A vacuum lifter's head swings through 90 degrees on a fixed, ground pin of 15.9 mm, and four of these bearings carry it, one in each lug. Each lug is 8 mm thick with a reamed 20 mm seat and a rounded end 30 mm across. The outer lugs stand 3 mm from the frame's sides, which hold the pin, and the inner ones 38 mm. With a flat load the pin carries 6.3 kN, nearly all of it through the outer two. With an upright load turned a quarter, about 1,800 N pushes one outer lug sideways toward the frame. The motion is slow, by hand, outdoors and greased. At 150 lifters a year, 600 are needed.

Slow swinging under a steady load suits a plain greased bearing, so I turn it from phosphor bronze bar. The body is 20.05 mm outside for a press fit in the 20 mm seat. Pressing closes the 16 mm bore by about 0.04 mm, which leaves 0.06 mm of play on the pin.

The pin bows between the frame's sides, away from the inner bushes, so I count on the outer two alone. Half the pin load is 3,150 N. Over 16 x 9.5 mm of bore that is 21 MPa, which greased phosphor bronze bears at so slow a swing.

The sideways push needs a face of its own, so the bush has a flange of 25 mm, 2.5 mm thick. It fills the 3 mm beside an outer lug to within 0.5 mm and takes 1,800 N over 264 mm², or 7 MPa. The body is as long as the lug is thick. Lead-ins of 0.5 mm start it in its seat and guide the pin, and one shape serves all four places.

CAD program (FreeCAD, mm):

```python
"""Tilt bush."""

import FreeCAD as App
import Part
from FreeCAD import Vector

PIN_D = 16
LUG_T = 8
TILT_BUSH_D, TILT_BUSH_FLANGE, TILT_BUSH_FLANGE_T = 20, 25, 2.5
TILT_BUSH_PRESS = 0.05


def turned(profile):
    """Revolves (radius, height) corners about the Z axis."""
    points = [Vector(r, 0, z) for r, z in profile]
    face = Part.Face(Part.makePolygon(points + points[:1]))
    return face.revolve(Vector(0, 0, 0), Vector(0, 0, 1), 360)


LEAD_IN = 0.5


def bush_section(bore_d, d, press, flange_d, flange_t, length):
    """A flanged bush that stands on its flange, with lead-ins; d is the seat that it is pressed into."""
    a, b, top = bore_d / 2, (d + press) / 2, flange_t + length
    return [(a + LEAD_IN, 0), (flange_d / 2, 0), (flange_d / 2, flange_t), (b, flange_t), (b, top - LEAD_IN), (b - LEAD_IN, top), (a + LEAD_IN, top), (a, top - LEAD_IN), (a, LEAD_IN)]


TILT_BUSH = bush_section(PIN_D, TILT_BUSH_D, TILT_BUSH_PRESS, TILT_BUSH_FLANGE, TILT_BUSH_FLANGE_T, LUG_T)

bush = turned(TILT_BUSH)

result = bush
Part.show(result)
```
